Inside a robot's turret a cable harness passes beside a motor and has to be tied down there. Please design the piece that holds it.

It is fixed by one M6 screw to a flat, round pad of 26 mm diameter; take the screw axis and the pad's face as datum. The harness is about 24 mm thick. Its centre runs 29 mm above the pad and about 43 mm out from the screw, at right angles to the line from the screw. The tie should sit 22 mm to one side of that line, and must not slide along.

The harness twists as the robot turns, and may pull with an estimated 30 N in any direction. It must meet no sharp edges. The room is dry and filled with clean air. 400 a year.

A bent strip does this with one screw. It is laser-cut from 2 mm S235, tumbled so that no edge cuts the cables, bent twice and zinc plated.

A 16 mm wide foot with a 6.6 mm hole lies on the pad. Two opposite 90° bends lift the outer leg, whose top then lies 16.7 mm above the pad. A 24 mm harness on it has its centre at about 29 mm, and a tie passes easily underneath.

The leg then turns sideways, so it runs along the harness. This limb is 16 mm wide, with a waist of 10 mm from 18 to 27 mm off the line through the screw. The tie goes round waist and harness. A limb that is narrow all the way from the strip to its head would leave the tie 21 mm, in which it could slide some 10 mm towards the strip. The waist is only 9 mm long and has shoulders on both edges at either end, so a 7.6 mm wide tie has less than 1.5 mm of play.

A pull away from the pad lifts the strip, so bending is greatest at the edge of the screw's head, 5 mm from its axis. From there the tied point of the harness lies about 38 mm out, 22 mm to the side and 28 mm above the middle of the strip, a lever of √(38² + 22² + 28²) = 52 mm. With the strip's twist counted as bending too, that makes 30 × 52 / (16 × 2² / 6) = 146 MPa, well below the 235 MPa yield.

The model, in CadQuery:

```python
"""Tie hook."""

import math
import cadquery as cq

CLEAR = {3: 3.4, 4: 4.5, 5: 5.5, 6: 6.6, 8: 9, 10: 11, 12: 13.5, 16: 18.5}

thickness = 2
bends = [(16, 90), (29, -90)]
k = 0.38

allowance = math.radians(90) * thickness * (1 + k)
inner, outer = thickness, 2 * thickness  # bend radii
end = bends[0][0] - allowance / 2  # where the foot runs into the first bend
rise = outer + bends[1][0] - bends[0][0] - allowance  # where the upright runs into the second bend
shift = end + inner + outer - (bends[1][0] + allowance / 2)  # flat strip to bent strip, beyond the bends


def hook_blank():
    """The strip seen from above, with its limb turned off sideways; the limb's waist keeps the tie in its place."""
    limb = [(63, -8), (63, 16), (60, 18), (60, 27), (63, 29), (63, 35),
            (47, 35), (47, 29), (50, 27), (50, 18), (47, 16), (47, 8)]
    corners = [(-9, -8), *[(x + shift, y) for x, y in limb], (-9, 8)]
    return (
        cq.Workplane("XY")
        .polyline(corners).close()
        .extrude(rise + outer + 5)
        .edges("|Z")
        .filter(lambda e: e.Center().y > 30 or (e.Center().y < 10 and e.Center().x < 50 + shift))
        .fillet(2)
        .edges("|Z").filter(lambda e: 12 < e.Center().y < 30).fillet(1)
        .edges("|Z").edges(">X").edges("<Y").fillet(4)
    )


# The bent sheet from the side, wider and longer than the hook
sheet = (
    cq.Workplane("XZ", origin=(0, -10, 0))
    .moveTo(-12, 0)
    .lineTo(end, 0)
    .tangentArcPoint((outer, outer))
    .lineTo(end + outer, rise)
    .tangentArcPoint((inner, inner))
    .lineTo(60, rise + inner)
    .lineTo(60, rise + outer)
    .lineTo(end + inner + outer, rise + outer)
    .tangentArcPoint((-outer, -outer))
    .lineTo(end + inner, outer)
    .tangentArcPoint((-inner, -inner))
    .lineTo(-12, thickness)
    .close()
    .extrude(-50)
)

screw_hole = cq.Workplane("XY", origin=(0, 0, -1)).circle(CLEAR[6] / 2).extrude(thickness + 2)

result = sheet.intersect(hook_blank()).cut(screw_hole)
```
